We need the exhaust connection for a turbomolecular pump, ending in a standard KF40 flange for the customer's clamp and foreline.

It mounts on the side of an aluminium body, on a flat seat at the bottom of a round recess 70.5 mm across. In the middle of the seat is a bore 44 mm across and 12.5 mm deep, its mouth chamfered at 45° to 46 mm, and behind it a 35 mm gas passage. Taking the seat as zero, the insulation round the body ends 17 mm out, and the back of the KF rim must stand clear of it. The seat can be drilled and tapped wherever you like.

Gas is chlorine-bearing exhaust below 300 Pa, at 60 to 80 °C. The joint to the body must be vacuum tight and removable for cleaning. 400 a year.

Clamps come and go on the KF face and chlorine passes through, so the port is 304, turned from bar and passivated. The 35 mm bore continues the passage behind it without a step.

A 43.9 mm spigot, 12 mm long, centres it. An O-ring groove in the spigot leaves 1.9 mm for a 2.5 mm cord, a 24% squeeze fixed by metal, whatever the screw torque.

The flange is 70 mm across and 6 mm thick. Four M4 screws sit on radius 31.5, so their 7 mm heads pass the 55 mm KF rim by 0.5 mm and a key reaches them straight on. Only 1.25 mm of metal remains outside each hole, enough because the screws just clamp.

The port stands 26 mm out from the seat. That puts the back of the rim, with its 15° slope, about 21 mm from the seat and 4 mm clear of the insulation.

CAD program (FreeCAD, mm):

```python
"""Outlet port."""

from math import cos, radians, sin, tan
import FreeCAD as App
import Part
from FreeCAD import Vector

OUTLET_SCREW_M, OUTLET_SCREW_R, OUTLET_SCREW_N, OUTLET_SCREW_START = 4, 31.5, 4, 45
CLEAR = {3: 3.7, 4: 4.5, 5: 5.5, 6: 6.6, 8: 9, 10: 11}
OUTLET_FLANGE_R = 35
OUTLET_FLANGE_T = 6
OUTLET_L = 26
OUTLET_BORE_R, OUTLET_SPIGOT_R, OUTLET_SPIGOT_L = 17.5, 22, 12
KF_R, KF_RIM, KF_RECESS_R, KF_RECESS_H, KF_NECK_R = 27.5, 3, 20.6, 2.5, 21  # KF40
OUTLET_GROOVE_R, OUTLET_GROOVE_Z0, OUTLET_GROOVE_Z1 = OUTLET_SPIGOT_R - 1.9, -8.5, -5
OUTLET = [(OUTLET_BORE_R, -OUTLET_SPIGOT_L), (OUTLET_SPIGOT_R - 0.05, -OUTLET_SPIGOT_L, 1),
          (OUTLET_SPIGOT_R - 0.05, OUTLET_GROOVE_Z0), (OUTLET_GROOVE_R, OUTLET_GROOVE_Z0),
          (OUTLET_GROOVE_R, OUTLET_GROOVE_Z1), (OUTLET_SPIGOT_R - 0.05, OUTLET_GROOVE_Z1),
          (OUTLET_SPIGOT_R - 0.05, 0),
          (OUTLET_FLANGE_R, 0, 0.3), (OUTLET_FLANGE_R, OUTLET_FLANGE_T, 0.3), (KF_NECK_R, OUTLET_FLANGE_T),
          (KF_NECK_R, OUTLET_L - KF_RIM - (KF_R - KF_NECK_R) * tan(radians(15))), (KF_R, OUTLET_L - KF_RIM),
          (KF_R, OUTLET_L, 0.2), (KF_RECESS_R, OUTLET_L), (KF_RECESS_R, OUTLET_L - KF_RECESS_H),
          (OUTLET_BORE_R, OUTLET_L - KF_RECESS_H)]


def corners(profile):
    """A half section's points, with its chamfers cut."""
    points = []
    for before, (r, z, *edge), after in zip(profile[-1:] + profile, profile, profile[1:] + profile[:1]):
        here = Vector(r, 0, z)
        if edge:
            for p in (before, after):
                points.append(here + (Vector(p[0], 0, p[1]) - here).normalize() * edge[0])
        else:
            points.append(here)
    return points


def section(profile):
    points = corners(profile)
    return Part.Face(Part.makePolygon(points + points[:1]))


def clear_holes():
    holes = []
    for k in range(OUTLET_SCREW_N):
        angle = radians(OUTLET_SCREW_START + k * 360 / OUTLET_SCREW_N)
        base = Vector(OUTLET_SCREW_R * cos(angle), OUTLET_SCREW_R * sin(angle), -1)
        holes.append(Part.makeCylinder(CLEAR[OUTLET_SCREW_M] / 2, OUTLET_FLANGE_T + 2, base))
    return holes


part = section(OUTLET).revolve(Vector(0, 0, 0), Vector(0, 0, 1), 360)
result = part.cut(clear_holes())
Part.show(result)
```
